- What it does: closes a sprung phone clamp at the front, and the phone's back rests on it.
- Datum: clamp centre, x right, y up, z forward from the clamp's rear face.
- It sits on a rear shell at z = 3.6: outline 41 mm wide, 76 mm tall, straight sides of 61 mm and arched ends, the corners between them then rounded to 4.5 mm, rim 2 mm. A lip 1 mm high and 0.9 mm thick stands up along the arched ends, from 4.5 to 13 mm either side of the middle.
- Two slides leave through the sides: 57 mm tall, from z = 3.8 to 6.3.
- Pinion at the centre: 5 mm journal up to z = 7.8.
- Springs 5 mm across, centred on z = 5.05, push outward at (-17.7, 12.4) and (17.7, -12.4).
- Two 2.2 x 13 mm thread-forming screws arrive from behind at (0, ±33.7), with tips at z = 8.5.
- Visible face, handled daily. 100 a year.

This is the face that pupils see and touch, and its inside is a bearing surface. PA12 printed face down gives the finest skin where it shows, and lacquer finishes it.

The height comes from the stack inside: slides up to 6.3 mm, 0.2 mm of play, rails, then the skin. That makes 10 mm, plus a raised panel of 0.6 mm for the phone to lean on. The outer edge is rounded to 3.5 mm.

Slots of 57.6 mm in both sides let the slides out with 0.3 mm at each edge. A 1.6 mm wall runs along each slide edge and stiffens the shell. Rails 1 mm wide hold the slides down, and a 5.3 mm seat carries the pinion's upper journal.

The screws bite into 4.8 mm bosses with 1.75 mm pilots that stop at z = 9.05, so no screw shows in front. Pads on the rim share the springs' push with the rear shell.

CAD program (CadQuery, mm):

```python
"""Cradle front."""

import cadquery as cq

CRADLE_W, CRADLE_SIDE, CRADLE_H, CRADLE_T, CRADLE_CORNER, CRADLE_EDGE = 41, 61, 76, 10, 3, 3.5
PANEL_W, PANEL_SIDE, PANEL_H, PANEL_RISE = 29.6, 51, 60.4, 0.6
BACK_T, RIM, SKIN, RIB, LIP_H, LIP_XS, LIP_PLAY = 3.6, 2, 1.6, 1, 1, (4.5, 13), 0.2
ROOM_X = CRADLE_W / 2 - RIM
CRADLE_SCREWS = [(0, -33.7), (0, 33.7)]
BOSS_D = 4.8
PILOT_D = 1.75
PILOT_L = 5.45
SLIDE_H, SLIDE_T = 57, 2.5
SLIDE_PLAY = 0.2
SLIDE_Z = BACK_T + SLIDE_PLAY
SLIDE_MID, SLIDE_TOP = SLIDE_Z + SLIDE_T / 2, SLIDE_Z + SLIDE_T
RAIL_YS = (17.5, 26)
EDGE_PLAY = 0.3
KEEL_Y = 7.7
JOURNAL_D = 5
JOURNAL_PLAY = 0.3
SPRING_Y = 12.4
SPRING_X = -17.7
SPRING_D = 5
WINDOW_PLAY = 0.4


def level(z):
    return cq.Workplane("XY", origin=(0, 0, z))


def lozenge(width, side, height, corner, inset=0):
    """Straight sides between two arched ends."""
    rise = (height - side) / 2
    radius = (width**2 / 4 + rise**2) / (2 * rise)
    x, y = width / 2 - inset, height / 2 - radius + ((radius - inset) ** 2 - (width / 2 - inset) ** 2) ** 0.5
    top = height / 2 - inset
    return (
        cq.Sketch()
        .segment((x, -y), (x, y))
        .arc((x, y), (0, top), (-x, y))
        .segment((-x, y), (-x, -y))
        .arc((-x, -y), (0, -top), (x, -y))
        .assemble()
        .vertices()
        .fillet(corner - inset)
        .reset()
    )


def cradle_outline(inset=0):
    return lozenge(CRADLE_W, CRADLE_SIDE, CRADLE_H, CRADLE_CORNER + 1.5, inset)


def cradle_lip():
    """Room for the lip in the inner half of the rim, on either side of each screw."""
    height = LIP_H + LIP_PLAY
    spans = (
        level(BACK_T)
        .rarray(LIP_XS[0] + LIP_XS[1], 1, 2, 1)
        .rect(LIP_XS[1] - LIP_XS[0] + 2 * LIP_PLAY, CRADLE_H)
        .extrude(height)
    )
    return level(BACK_T).placeSketch(cradle_outline(RIM / 2 - LIP_PLAY / 2)).extrude(height).intersect(spans)


def spring_seats(z0, z1):
    """A pad on the rim behind each spring, from z0 to its lead-in at z1."""
    lead = WINDOW_PLAY + 0.1
    knee = z1 + (lead if z0 > z1 else -lead)
    seat_pad = (
        cq.Workplane("XZ", origin=(0, SPRING_Y, 0))
        .polyline([(-ROOM_X - 0.4, z0), (SPRING_X, z0), (SPRING_X, knee), (SPRING_X - lead, z1), (-ROOM_X - 0.4, z1)])
        .close()
        .extrude(SPRING_D / 2 - 0.4, both=True)
    )
    return seat_pad.union(seat_pad.rotate((0, 0, 0), (0, 0, 1), 180))


def cradle_shell(inset, ceiling, edge):
    return (
        level(BACK_T)
        .placeSketch(cradle_outline(inset))
        .extrude(ceiling - BACK_T)
        .faces(">Z")
        .edges()
        .fillet(edge)
    )


ceiling, slide_top = CRADLE_T - SKIN - 0.2, SLIDE_TOP + SLIDE_PLAY
panel = (
    level(CRADLE_T)
    .placeSketch(lozenge(PANEL_W, PANEL_SIDE, PANEL_H, CRADLE_CORNER))
    .extrude(PANEL_RISE, taper=20)
)
front = (
    cradle_shell(0, CRADLE_T, CRADLE_EDGE)
    .union(panel)
    .cut(cradle_shell(RIM, ceiling, CRADLE_EDGE - RIM))
    .cut(cradle_lip())
)

# Walls along both edges of the slides, and the screw bosses
wall_h = ceiling + 0.1 - BACK_T
walls = (
    level(BACK_T)
    .rarray(1, SLIDE_H + 2 * EDGE_PLAY + SKIN, 1, 2)
    .rect(2 * ROOM_X - 1, SKIN)
    .extrude(wall_h)
    .pushPoints(CRADLE_SCREWS)
    .circle(BOSS_D / 2)
    .extrude(wall_h)
    .pushPoints(CRADLE_SCREWS)
    .rect(RIB, BOSS_D + 2)
    .extrude(wall_h)
)
pilots = level(0).pushPoints(CRADLE_SCREWS).circle(PILOT_D / 2).extrude(BACK_T + PILOT_L)
front = front.union(walls).cut(pilots)

# Rails over the slides, and the pinion's bearing
rails = (
    level(slide_top)
    .pushPoints([(0, side * y) for side in (-1, 1) for y in (KEEL_Y, *RAIL_YS)])
    .rect(CRADLE_W - RIM - 1, RIB)
    .extrude(ceiling - slide_top)
)
bearing = level(slide_top).circle((JOURNAL_D + JOURNAL_PLAY) / 2 + RIB).extrude(ceiling - slide_top)
journal_r, lead = (JOURNAL_D + JOURNAL_PLAY) / 2, 0.2
journal = (
    cq.Workplane("XZ")
    .polyline([
        (0, slide_top),
        (journal_r + lead, slide_top),
        (journal_r, slide_top + lead),
        (journal_r, ceiling),
        (0, ceiling),
    ])
    .close()
    .revolve(360, (0, 0, 0), (0, 1, 0))
)
front = front.union(rails).union(bearing).cut(journal)

# A bed and a seat for each spring
beds = (
    level(ceiling)
    .pushPoints([(0, SPRING_Y), (0, -SPRING_Y)])
    .rect(2 * ROOM_X, RIB)
    .extrude(SLIDE_MID + SPRING_D / 2 + SLIDE_PLAY - ceiling)
)
front = front.union(beds).union(spring_seats(ceiling, slide_top))

# A slot in each side for the slide
slots = level(0).rarray(CRADLE_W, 1, 2, 1).rect(4 * RIM, SLIDE_H + 2 * EDGE_PLAY).extrude(slide_top)
result = front.cut(slots)
```
